Over the screw and motor of a short table slide goes a fixed cover, while the moving carriage passes both under and around it. Heights count from the slide's underside: two end blocks offer rests at 75 mm with M3 threads at ±25 mm from the centreline and 262 mm apart, the carriage's deck passes below at 64 mm, its upright wings stand at ±55 mm, and the table's underside passes above at 80 mm. The slide's side walls end at 50 mm, with their inner faces at ±60 mm, and the slide works inside a machine's fence. The plates at the slide's two ends are 290 mm apart, the one at the motor's end 20 mm from the nearest threads and the other 8 mm, the cover only keeps out dust, fingers and dropped screws, and 100 are needed a year.

The cover has to thread a narrow gap that is the same along its whole length, which suits an extrusion. It is 6063-T6, sawn to 289 mm so that 0.5 mm stays free at each end, and then drilled.

The wall is 2 mm. A countersunk M3 head needs a sink 1.7 mm deep, so it just fits and nothing stands up toward the table. The crown lies at 77 mm, 3 mm under the table.

The sides are at ±52 mm, 3 mm inside the wings. Lips turn down to 66 mm, 2 mm above the passing deck. They stiffen the long edges between the four screws; from the side, it is the slide's own walls that hide the ball screw. Bevels join the crown to the sides, and a fine groove runs along each edge of the crown.

The cover doesn't keep fingers out at the sides. Between each lip and the side wall stays a slot 16 mm high, through which a finger reaches the moving carriage. The deck needs that slot, so no change to this cover closes it: the fence must keep hands away, and its gate needs a switch that cuts the slide motor's supply before anyone reaches in. Both are asked of the machine's designer: the fence at the safety distances of ISO 13857, and a safety switch after which shutting the gate alone doesn't start the slide again. Until both are in place, the slide mustn't run with anyone in reach. From above, 8 mm stays open between each lip and the wall, and the wings leave no room for a wider cover. Dust and small screws can still fall in there, so the rails must be checked after any work above them. That finds what fell in but doesn't keep it out, so this need stays unmet, and no fixed cover that clears the wings can meet it. The lead engineer must choose: accept the open strips, or ask the slide's designer for bellows in place of this cover, though their folds take up some of the travel.

The part in CadQuery (millimetres):

```python
"""Cross cover. Y is the height above the slide's underside, X runs across from the centreline, and Z runs along the cover from its end away from the motor."""

import cadquery as cq

SIDES = (-1, 1)
CLEARANCE = {3: 3.4, 4: 4.5, 5: 5.5, 6: 6.6, 8: 9}
SAW_PLAY = 0.5  # beside a sawn end, or a shoulder that doesn't locate
COVER_DROP = 6
CROSS_L = 290
CROSS_COVER_Y, CROSS_COVER_FLAT, CROSS_COVER_X, CROSS_COVER_LIP, CROSS_COVER_T = 77, 33, 52, 5, 2
CROSS_COVER_SCREW_X = 25
CROSS_BLOCK_T, IDLE_Z, REAR_Z = 16, -CROSS_L / 2, 117  # the blocks under the cover's screws


def mirrored(half):
    return half + [(-x, y) for x, y in reversed(half)]


def cover_outline(flat, edge, top, lip, wall):
    """A flat crown with a fine groove along each side, two bevels, and a lip down each edge."""
    brim = top - COVER_DROP
    return mirrored([(flat - 1, top - wall), (edge - wall, brim - wall + 0.5), (edge - wall, brim - lip), (edge, brim - lip), (edge, brim),
                     (flat + 3, top - 0.6), (flat + 2, top - 1.2), (flat - 1, top)])


outline = cover_outline(CROSS_COVER_FLAT, CROSS_COVER_X, CROSS_COVER_Y, CROSS_COVER_LIP, CROSS_COVER_T)
length = CROSS_L - 2 * SAW_PLAY
brim = CROSS_COVER_Y - COVER_DROP
m = 3
start = IDLE_Z + SAW_PLAY
holes = [(z + CROSS_BLOCK_T / 2 - start, side * CROSS_COVER_SCREW_X) for z in (IDLE_Z, REAR_Z) for side in SIDES]

piece = cq.Workplane("XY").polyline(outline).close().extrude(length)

# The lips' corners and the inner bends, then the brims
piece = piece.edges("|Z").filter(lambda e: e.Center().y < brim - 1).fillet(0.5)
piece = piece.edges("|Z").filter(lambda e: abs(e.Center().y - brim) < 0.01).fillet(1.5)

# Countersunk screw holes, down from the crown
result = (
    piece.copyWorkplane(cq.Workplane("ZX", origin=(0, CROSS_COVER_Y, 0)))
    .pushPoints(holes)
    .cskHole(CLEARANCE[m], 2.25 * m, 90)
)
```
